The machine's air service unit hangs beside its spine, a welded stainless tube 50 mm high with 4 mm corner radii. Design what holds the unit to the spine's side.

The unit is 160 mm long, 50 mm wide and 44 mm high, weighs 1.4 kg, and has two M6 threads 11 mm deep in its flat side. They are 55 mm apart along the spine and 26 mm above its top face. A rigid pipe already fixes the unit's position, and pipe threads stop where they like, so allow 1 mm of error along the spine and in height. The pipe will be placed to suit your thickness.

The unit carries a stop button on its centreline, 58.5 mm along from the midpoint of the threads. A palm may hit it with 300 N. Wet surroundings; six a year.

A flat plate is enough, because the unit's side and the spine's side are parallel. I cut it by laser from 6 mm stainless 304 and weld it to the spine.

It is 85 mm long and 70 mm high. The lower edge reaches 48 mm below the screw line, so 22 mm overlaps the spine, 18 mm of it on the flat.

The palm's load acts 28 mm from the plate's middle: 8.4 N·m, or 16 MPa across the 85 mm width. The button's offset along the spine adds 300 x 58.5 / 55 = 320 N on each screw.

The holes are 8.5 mm for M6 screws. That gives 1.25 mm of play all round, so the pipe can set the unit's place without strain. Large washers cover the holes.

The model, in CadQuery:

```python
"""Service bracket. The origin lies midway between the screws, 26 mm above the spine's top face, on the unit's side; y points up and z toward the spine."""

import cadquery as cq

FLANGE_R = 5
BRACKET_L, BRACKET_H, BRACKET_T, BRACKET_HOLE = 85, 70, 6, 8.5
SERVICE_H = 44
SERVICE_SCREWS = (50, 105)

BRACKET_SCREWS = [(sum(SERVICE_SCREWS) / 2 - z, 0) for z in SERVICE_SCREWS]

bracket = (
    cq.Workplane("XY")
    .center(0, (SERVICE_H - BRACKET_H) / 2)
    .rect(BRACKET_L, BRACKET_H)
    .extrude(BRACKET_T)
    .edges("|Z")
    .fillet(FLANGE_R)
)
bracket = bracket.cut(
    cq.Workplane("XY").pushPoints(BRACKET_SCREWS).circle(BRACKET_HOLE / 2).extrude(BRACKET_T)
)  # wide, because pipe threads set the unit's place

result = bracket
```
